Protein gels are cast between two upright plates. A strip along each side edge sets the gel's thickness and keeps the liquid in until it sets.

- Plates: 100 mm wide and 105 mm high; one is 2 mm thick, the other 1 mm.
- Gel: 83 mm wide, 1.5 mm thick, the same from top to bottom.
- The 1 mm plate's outer face is pressed on a flat sealing face as wide as the pack. Nothing may stand proud of it.
- A clamp presses the pack 5 mm in from each side edge with 37 N.
- Beyond the plates' edges there is 1.5 mm of room.
- The user sets it by feel and pulls it out by hand after the run.
- Wet with gel solution and buffer, up to 45 °C.
- 12,000 a year.

The section is the same over the whole height, so an extrusion sawn to 105 mm does the job. PVC holds a gauged thickness and isn't harmed by buffer.

I make it a T. The blade is 1.5 mm thick and (100 − 83)/2 = 8.5 mm wide, so two of them leave exactly the gel's width. The clamp's line, 5 mm in from the edge, falls on the blade and not on the open gap, so the plates aren't bent.

The head lies against the plates' edges and stops the blade at the right depth without measuring. It is 1 mm thick, within the 1.5 mm of room. Its width of 3 mm is the blade plus 0.75 mm each way, so it stops against both edges and lies 0.25 mm below the outer face of the thin plate.

That 0.25 mm is for tolerance. A 3.5 mm head would be level with the plate's face: with its overhang 0.1 mm over and the plate 0.1 mm thin, it would stand 0.2 mm proud and could hold the plate off its seal. With the same errors, the 3 mm head still lies 0.05 mm below.

The model, in OpenSCAD:

```openscad
// Spacer. A T section: the blade sets the gel's thickness, the head lies against the plates' edges.

$fn = 96;

PLATE_W = 100;
PLATE_H = 105;
GEL_W = 83;
GEL_T = 1.5;
SPACER_HEAD = [1, 3];  // lies 0.25 below the thin plate's outer face

blade_w = (PLATE_W - GEL_W) / 2;

module spacer() {
    linear_extrude(height = PLATE_H)
        polygon([
            [-blade_w, -GEL_T / 2],
            [0, -GEL_T / 2],
            [0, -SPACER_HEAD[1] / 2],
            [SPACER_HEAD[0], -SPACER_HEAD[1] / 2],
            [SPACER_HEAD[0], SPACER_HEAD[1] / 2],
            [0, SPACER_HEAD[1] / 2],
            [0, GEL_T / 2],
            [-blade_w, GEL_T / 2]
        ]);
}

spacer();
```
